Each landing rail of a toy quadcopter is a nylon tube 11 mm across, lying level with its axis 10 mm above the ground. Both its ends need a soft foot that closes the tube, keeps it off the floor and stops the craft from sliding on smooth boards. A hard landing puts up to 56 N on one foot. It must go on by hand, without glue or screws, stay on in use, and fit either end of either rail. That makes 240,000 a year.

Grip, cushioning and a push fit all point to one rubbery moulding, so the foot is TPE. Its bore is 10.5 mm, and it stretches by 0.5 mm over the 11 mm tube and holds by that. It covers 17.5 mm of the rail behind a 2.5 mm end wall, and a small chamfer at the mouth helps it start.

The outline is a D, 20 mm high. Its lower edge lies 10 mm below the rail's axis, on the ground, which leaves about 4.5 mm of soft material under the tube to take the landing. Top and bottom are alike, so one piece fits all four ends with its flat side toward the middle of the craft.

The outside tapers slightly over the first 14 mm and then runs down quickly to a thin edge round the rail. The mould parts at the end face, with a plain pin for the bore, and needs no slide.

The part in FreeCAD (millimetres):

```python
"""Foot. It is drawn with the rail's axis upright along z and the closed end's outer face at z = 0.
x points away from the middle of the craft; the ground is at y = -10 or y = 10, depending on the end that the foot goes on."""

import math
import FreeCAD as App
import Part
from FreeCAD import Vector

SKID_Z = 10
RAIL_D = 11
FOOT_L, FOOT_IN, FOOT_OUT, FOOT_END = 20, 6.7, 8, 2.5


def foot_outline(z, out, high, flat):
    """A D with its flat toward the middle of the craft."""
    r = 1.5
    k = r * (1 - math.sqrt(0.5))  # from a corner's sides to the middle of its rounding
    a, b = Vector(out - high, -high, z), Vector(r - flat, -high, z)
    c, d = Vector(-flat, r - high, z), Vector(-flat, high - r, z)
    e, f = Vector(r - flat, high, z), Vector(out - high, high, z)
    outline = [
        Part.LineSegment(a, b),
        Part.Arc(b, Vector(k - flat, k - high, z), c),
        Part.LineSegment(c, d),
        Part.Arc(d, Vector(k - flat, high - k, z), e),
        Part.LineSegment(e, f),
        Part.Arc(f, Vector(out, 0, z), a),
    ]
    return Part.Wire([curve.toShape() for curve in outline])


rows = [(0, FOOT_OUT, SKID_Z, FOOT_IN), (FOOT_L - 6, FOOT_OUT - 0.3, SKID_Z - 0.3, FOOT_IN - 0.15), (FOOT_L, RAIL_D / 2 + 1.2, RAIL_D / 2 + 1.4, FOOT_IN - 0.25)]
foot = Part.makeLoft([foot_outline(*row) for row in rows], True, True)

hole = Part.makeCylinder((RAIL_D - 0.5) / 2, FOOT_L - FOOT_END, Vector(0, 0, FOOT_END))
lead_in = Part.makeCone((RAIL_D + 0.3) / 2 - 0.4, (RAIL_D + 0.3) / 2, 0.4, Vector(0, 0, FOOT_L - 0.4))
foot = foot.cut(hole).cut(lead_in)

result = foot
Part.show(result)
```
